Two output rectifiers in a server supply need cooling and a firm stand on the circuit board. Datum: their mounting face y = 0 (the sink lies toward positive y), board top z = 0, first board pin x = 0.

- Two insulated TO-220 devices, 2.5 W each, at x 4 and 17, screw holes at z 15.6. Their bodies end 3.3 mm above the holes.
- M3 x 8 screws over a 1 mm washer and a 2.6 mm tab.
- Two knurled 2 mm solder pins at x 0 and 21, y 2.25; their collars end at z 2.5, and they reach 5 mm higher.
- Air at up to 50 °C flows along x at about 3 m/s.
- Keep the mounting face below 105 °C.
- Room: y up to 10.2, z up to 29, and 4 mm beyond each pin.

20,000 a year.

Air along x calls for fins along x, which is also the way an extrusion runs. The sink is 26 mm of 6063-T6 profile, sawn, drilled and tapped.

Its web is 4.5 mm thick. The screws have 8 − 1 − 2.6 = 4.4 mm left for thread, so they end inside it. The tapped holes come out between two fins, and the pins press into the foot.

Six fins, 1.2 mm thick at 5 mm pitch, reach 5.5 mm back. The two top ones also reach forward over the devices, where the space is free.

That leaves about 3,600 mm² of surface. With roughly 35 W/m²K at this air speed, 5 W raises it by 5/(35 × 0.0036) = 40 K, so about 90 °C in the hottest air: an estimate, to be tested.

The model, in CadQuery:

```python
"""Secondary heat sink.

Here x = 0 is the sink's end, 2.5 mm before the first pin, and z = 0 is its foot, 2.5 mm above the board.
"""

import cadquery as cq

THREAD = 3

SINK_WEB = 4.5
SINK_PIN_D = 2
SINK_PIN_IN = 5
SINK_PIN_END = 5
FINS, FIN_T, FIN_PITCH, FIN_L = 6, 1.2, 5, 5.5
SINK_H = (FINS - 1) * FIN_PITCH + FIN_T
SECONDARY_SINK = (-280, -254)
RECTIFIER_X = (-260.5, -273.5)


def sink_profile(length):
    """In y and z, from the foot of the face that the devices lie on. The two top fins reach out over them."""
    profile = cq.Workplane("XY").box(length, SINK_WEB, SINK_H, centered=False)
    for k in range(FINS):
        over = FIN_L if k >= FINS - 2 else 0
        fin = cq.Workplane("XY", origin=(0, -over, k * FIN_PITCH)).box(
            length, over + SINK_WEB + FIN_L, FIN_T, centered=False
        )
        profile = profile.union(fin)
    return profile.edges("|X").fillet(0.45)


span = SECONDARY_SINK
devices = RECTIFIER_X

length = span[1] - span[0]
sink = sink_profile(length)

device_holes = (
    cq.Workplane("XZ")
    .pushPoints([(x - span[0], SINK_H / 2) for x in devices])
    .circle(THREAD / 2)
    .extrude(-SINK_WEB)
)
pin_holes = (
    cq.Workplane("XY")
    .pushPoints([(x, SINK_WEB / 2) for x in (SINK_PIN_END / 2, length - SINK_PIN_END / 2)])
    .circle(SINK_PIN_D / 2)
    .extrude(SINK_PIN_IN + 1)
)

result = sink.cut(device_holes).cut(pin_holes)
```
